The hub joins a ring magnet to a motor shaft and gives the rotor its axial stops. Heights are from the magnet's rear face, positive forward.

- Magnet: 12 x 8 x 11.5 mm, brittle. At the rear its bore steps to 9 mm for 1.6 mm; the front face has two slots, 1.6 mm wide and 0.8 mm deep.
- Shaft: 2 mm, with a 1.75 mm groove from 4.65 to 5.45 mm and a sunk knurl from 6.15 to 11.25 mm.
- Front: a 5 mm washer rests at 11.95 mm, against a 5 mm bearing end at 12.25 mm. The housing's face is at 12.65 mm.
- Rear: a 3.8 mm spring pushes at 3.95 mm. A 5 mm washer at 0.35 mm is the stop after 0.4 mm of travel; it lies on a 7 mm bearing collar whose face is at 0.05 mm.
- Loads: 10 mN m, and 4.4 N along the axis both ways, at over 100 °C.
- Made 1,000,000 times a year.

A ring this brittle should not be pressed on, and glue needs curing time. Resin shot between shaft and magnet, which the mould holds in line, locks both in one cycle. Glass-filled PBT stands the motor's heat.

The resin fills the shaft's groove and knurl, and the magnet's slots and rear step. The slots carry the torque. A 10.8 mm lip, 0.8 mm thick, covers the magnet's front, and the filled step holds it from behind, so it cannot slide either way. The lip ends 0.35 mm short of the housing.

The front face is dished by 0.35 mm, which gives the washer its seat and the bearing's end its room. At the rear, a 4.1 mm pocket with 1° of draft holds the spring. Around it the face lies at 0.75 mm and meets the washer after 0.4 mm; 4.4 N there is under 1 MPa. This face sits in a 7.4 mm recess that clears the bearing's collar by 0.2 mm all round.

CAD program (OpenSCAD, mm):

```openscad
// Hub. Z points forward from the housing's rear rim; the magnet's rear face is at Z = 2.75.

$fn = 96;

CAN_H = 16;
CAN_T = 0.6;
RIM_H = 0.8;  // beyond the rear plate
SHAFT_D = 2;  // 2 h6, the standard motor shaft for a pressed-on pinion
COLLAR_H = 1.4;
SPIGOT_H = 1;
YOKE_T = 0.8;
BOBBIN_H = 5.3;
CORNER_R = 0.2;
DRAFT = 1;
KNURL_INSET = 0.7;  // from the ends of the hub's bore
NECK_D = 1.75;  // a rolled groove
NECK_W = 0.8;
MAGNET_D = 12;
MAGNET_BORE = 8;
MAGNET_STEP_D = 9;
MAGNET_STEP_H = 1.6;
MAGNET_H = 11.5;
KEY_W = 1.6;
KEY_H = 0.8;
HUB_WALL = 0.8;
HUB_POCKET_D = 4.1;
HUB_FACE_D = 5.6;
LIP_D = 10.8;
END_PLAY = 0.4;  // until the hub stops on the rear thrust washer
WASHER_T = 0.3;
SPRING_H = 3.6;
PHASE_H = BOBBIN_H + 2 * YOKE_T;
STATOR_TOP = CAN_H - CAN_T;
STATOR_MID = STATOR_TOP - PHASE_H;
SHOULDER_Z = RIM_H + CAN_T;
SPRING_Z = SHOULDER_Z + COLLAR_H + WASHER_T;
SPRING_SEAT = SPRING_Z + SPRING_H;
ROTOR_TOP = CAN_H - SPIGOT_H - WASHER_T;
ROTOR_BOTTOM = SPRING_Z + END_PLAY;
MAGNET_Z = STATOR_MID - MAGNET_H / 2;
MAGNET_TOP = MAGNET_Z + MAGNET_H;
NECK_Z = SPRING_SEAT + KNURL_INSET;
SLOPE = tan(DRAFT);
eps = 0.01;

module round_corners(r) {
    offset(r = r) offset(delta = -r) children();
}

// The hub's resin keys into a sunk knurl against turning, and into a groove against sliding. The knurl is not drawn.
module shaft() {
    rotate_extrude()
        difference() {
            translate([0, SPRING_SEAT - eps])
                square([SHAFT_D / 2, ROTOR_TOP - SPRING_SEAT + 2 * eps]);
            translate([NECK_D / 2, NECK_Z])
                square([SHAFT_D, NECK_W]);
        }
}

// The hub's resin fills the step at its rear, and the two keyways at its front.
module magnet_ring() {
    difference() {
        translate([0, 0, -eps])
            cylinder(d = MAGNET_D, h = MAGNET_H + eps);
        translate([0, 0, -2 * eps])
            cylinder(d = MAGNET_BORE, h = MAGNET_H + 4 * eps);
        translate([0, 0, -2 * eps])
            cylinder(d = MAGNET_STEP_D, h = MAGNET_STEP_H + 2 * eps);
        translate([-MAGNET_D / 2 - eps, -KEY_W / 2, MAGNET_H - KEY_H])
            cube([MAGNET_D + 2 * eps, KEY_W, KEY_H + eps]);
    }
}

// All that the hub's mould encloses, before shaft and magnet are laid in.
module hub_body() {
    front = MAGNET_TOP + HUB_WALL;
    recess = MAGNET_STEP_D / 2 - HUB_WALL;
    pocket = HUB_POCKET_D / 2;
    pocket_base = pocket + SLOPE * SPRING_SEAT;  // the drafted wall, carried down to Z = 0

    rotate_extrude()
        difference() {
            polygon([
                [0, MAGNET_Z], [LIP_D / 2, MAGNET_Z], [LIP_D / 2, front],
                [HUB_FACE_D / 2 + front - ROTOR_TOP, front],
                [HUB_FACE_D / 2, ROTOR_TOP], [0, ROTOR_TOP]
            ]);
            round_corners(CORNER_R)
                translate([-recess, 0])
                    square([2 * recess, ROTOR_BOTTOM]);
            round_corners(CORNER_R / 2)
                polygon([
                    [-pocket_base, 0], [pocket_base, 0],
                    [pocket, SPRING_SEAT], [-pocket, SPRING_SEAT]
                ]);
        }
}

difference() {
    hub_body();
    shaft();
    translate([0, 0, MAGNET_Z])
        magnet_ring();
}
```
